- Joins a mast's sliding tube, 35 mm outside, to the wider tube above it, 42.4 mm outside and 38.4 mm inside. Both are glued to it, with 0.3 mm of play on the diameter for the glue.
- The sliding tube ends inside the wider one.
- The wider tube stands on the part. A rubber washer, 36 x 42 mm, is glued to the part's underside and lands on a collar when the mast is lowered.
- One M3 screw, threaded into the sliding tube, passes the joint to fix its angle.
- Load: a 40 N sideways push, 415 mm above the joint's middle, and 240 N downward in a knock.
- 50 a year.

The room between the tubes is 1.7 mm a side. After the glue gaps a sleeve of 1.4 mm wall remains: 35.3 mm bore and 38.1 mm outside. It is bored and turned from 6061-T6 tube, then parted off. Such a thin wall would be hard to hold in a second chucking, so only the flange is faced there.

The length carries the sideways push. 40 N at 415 mm is 16.6 N m. Over a 60 mm sleeve this becomes a pair of forces about 40 mm apart, 415 N each. Spread over 38 x 20 mm, that presses the glue with some 0.5 MPa.

At the lower end a flange, 2 mm thick and 42.4 mm across, carries the upper tube's edge, with the rubber washer glued beneath it. Downward knocks therefore pass metal to metal and do not shear the upper glue joint. A 3.4 mm hole halfway up passes the M3 screw.

The model, in build123d:

```python
"""Ferrule."""

import math
from functools import cache
from build123d import *

CLEARANCE = {3: 3.4, 4: 4.5, 5: 5.5, 6: 6.6}
LEAD_IN = 0.5
TUBE_BOND = 0.3
MAST_D, MAST_WALL = 42.4, 2
MAST_BORE = MAST_D - 2 * MAST_WALL
COLLAR_Z = 687
COLLAR_H = 60
INNER_D = 35
INNER_Z = 480
FERRULE_L = 60
FLANGE_T, BUFFER_T = 2, 3
COLLAR_TOP = COLLAR_Z + COLLAR_H
Y = Vector(0, 1, 0)
Z = Vector(0, 0, 1)
DOWN = (Align.CENTER, Align.CENTER, Align.MAX)


def at(point, z=Z, x=None):
    """A place whose z points out of the face that it lies on."""
    return Location(Plane(Vector(point), x_dir=x, z_dir=z))


def chamfered(profile):
    """The corners of a closed profile; a corner with a third number is chamfered by it."""
    corners = []
    for k, (r, z, *size) in enumerate(profile):
        for other in (profile[k - 1], profile[(k + 1) % len(profile)]) if size else ():
            share = size[0] / math.dist((r, z), other[:2])
            corners.append((r + (other[0] - r) * share, z + (other[1] - z) * share))
        if not size:
            corners.append((r, z))
    return corners


def half_section(profile):
    """The sketch of a turned piece, from (radius, z) corners."""
    with BuildSketch(Plane.XZ) as half:
        with BuildLine():
            Polyline(chamfered(profile), close=True)
        make_face()
    return half.sketch


def drilled(places, d, depth):
    with Locations(*places):
        Cylinder(d / 2, depth, align=DOWN, mode=Mode.SUBTRACT)


FERRULE_Z = COLLAR_TOP + BUFFER_T
UPPER_Z = FERRULE_Z + FLANGE_T
FERRULE_PIN_Z = FERRULE_Z + FERRULE_L / 2
INNER_PIN, FERRULE_PIN, UPPER_PIN = (at((0, MAST_D / 2, FERRULE_PIN_Z - z), Y) for z in (INNER_Z, FERRULE_Z, UPPER_Z))
PLUG_R = (MAST_BORE - TUBE_BOND) / 2
FERRULE = [((INNER_D + TUBE_BOND) / 2, 0, LEAD_IN), (MAST_D / 2, 0), (MAST_D / 2, FLANGE_T), (PLUG_R, FLANGE_T), (PLUG_R, FERRULE_L, LEAD_IN), ((INNER_D + TUBE_BOND) / 2, FERRULE_L)]


@cache
def make_ferrule():
    with BuildPart() as ferrule:
        revolve(half_section(FERRULE), Axis.Z)
        drilled([FERRULE_PIN], CLEARANCE[3], MAST_D / 2)
    return ferrule.part


result = make_ferrule()
```
